A servo's motor drives this wheel, the first reduction of its gear train, through an unhardened steel pinion of module 0.25 with 11 teeth and a profile shift of +0.4, at 8.85 mm between centres; the ratio should be close to 5.5. On its own axis the wheel drives a 14-tooth pinion of module 0.3 (shift +0.6), whose teeth are turned down to Ø4.6 over a length of 1 mm to enter the wheel. It reaches the motor pinion through a slot of Ø15.8 by 1.7 mm high, about its own axis. The motor gives 17.6 mN·m at most and 14,500 rpm, in grease. The shop hobs nothing finer than module 0.3, and 15,000 wheels are needed a year.

At module 0.25, centres of 8.85 mm make room for 70.8 teeth in all. I take 60 on the wheel, 5.45:1, and close the last 0.025 mm with a profile shift of -0.5. That makes it 15.25 mm across, which clears the slot by 0.27.

These teeth are too fine for the shop's hobs, so the wheel is metal injection moulded with them. At 15,000 a year that carries its mould.

The tooth force is small: 17.6 / 1.375 = 13 N. A face of 1 mm is enough and leaves clearance above and below in the slot. The steel is 16MnCr5, case-hardened because the pinion it meets is soft, and then ground flat.

The hole is a toothed one that a broach sizes. It grips the pinion's tips by 0.02 mm and clears the flanks by 0.005, so pressing doesn't spread the teeth, and the flanks carry the torque.

The model, in CadQuery:

```python
"""First wheel."""

from math import acos, cos, pi, radians, sin, tan
import cadquery as cq

PRESSURE_ANGLE = 20
BACKLASH, MOTOR_BACKLASH = 0.02, 0.05


class Gear:
    def __init__(self, module, teeth, shift, backlash, topping=0):  # topping: modules turned off the tips, to leave them a land
        self.module, self.teeth, self.shift = module, teeth, shift
        self.backlash, self.topping = backlash, topping


FIRST_WHEEL = Gear(0.25, 60, -0.5, MOTOR_BACKLASH)
FIRST_PINION = Gear(0.3, 14, 0.6, BACKLASH, 0.1)


class Stub:
    def __init__(self, d, minor):  # over the tips, and inside the hole's teeth
        self.d, self.minor = d, minor


FIRST_STUB = Stub(4.6, 4)
STUB_TIGHT = 0.02
STUB_FLANK_PLAY = 0.005
FIRST_WHEEL_T = 1


def tip_d(gear):
    return gear.module * (gear.teeth + 2 + 2 * (gear.shift - gear.topping))


def root_d(gear):
    return gear.module * (gear.teeth - 2.5 + 2 * gear.shift)


def polar(r, a):
    return (r * cos(a), r * sin(a))


def tooth_points(gear, inside_d, outside_d, play=0):
    """For each tooth the points of its two involute flanks between two diameters, in order round the gear; a tooth stands on +x. play: mm added to each flank."""
    involute = lambda a: tan(a) - a
    pressure, pitch_r = radians(PRESSURE_ANGLE), gear.module * gear.teeth / 2
    base_r = pitch_r * cos(pressure)
    thickness = gear.module * (pi / 2 + 2 * gear.shift * tan(pressure)) - gear.backlash + 2 * play / cos(pressure)
    half = lambda r: thickness / (2 * pitch_r) + involute(pressure) - involute(acos(min(1, base_r / r)))
    flank = [(inside_d + (outside_d - inside_d) * k / 4) / 2 for k in range(5)]
    return [([polar(r, a - half(r)) for r in flank], [polar(r, a + half(r)) for r in reversed(flank)]) for a in (2 * pi * k / gear.teeth for k in range(gear.teeth))]


def toothed(gear, inside_d, outside_d, play=0):
    teeth = tooth_points(gear, inside_d, outside_d, play)
    outline = cq.Workplane("XY").moveTo(*teeth[0][0][0])
    for k, ((rising, falling), (following, _)) in enumerate(zip(teeth, teeth[1:] + teeth[:1])):
        tip_mid = polar(outside_d / 2, 2 * pi * k / gear.teeth)
        root_mid = polar(inside_d / 2, 2 * pi * (k + 0.5) / gear.teeth)
        outline = (
            outline.threePointArc(rising[1], rising[2])
            .threePointArc(rising[3], rising[4])
            .threePointArc(tip_mid, falling[0])
            .threePointArc(falling[1], falling[2])
            .threePointArc(falling[3], falling[4])
            .threePointArc(root_mid, following[0])
        )
    return outline.close()


def gear_outline(gear):
    """It reaches just past the tips, which are the blank's."""
    return toothed(gear, root_d(gear), tip_d(gear) + 0.02)


def stub_hole(pinion, stub):
    return toothed(pinion, stub.minor, stub.d - STUB_TIGHT, STUB_FLANK_PLAY)


tip = tip_d(FIRST_WHEEL) / 2

result = (
    cq.Workplane("XY")
    .circle(tip)
    .extrude(FIRST_WHEEL_T)
    .intersect(gear_outline(FIRST_WHEEL).extrude(FIRST_WHEEL_T))
    .cut(stub_hole(FIRST_PINION, FIRST_STUB).extrude(FIRST_WHEEL_T))
)
```
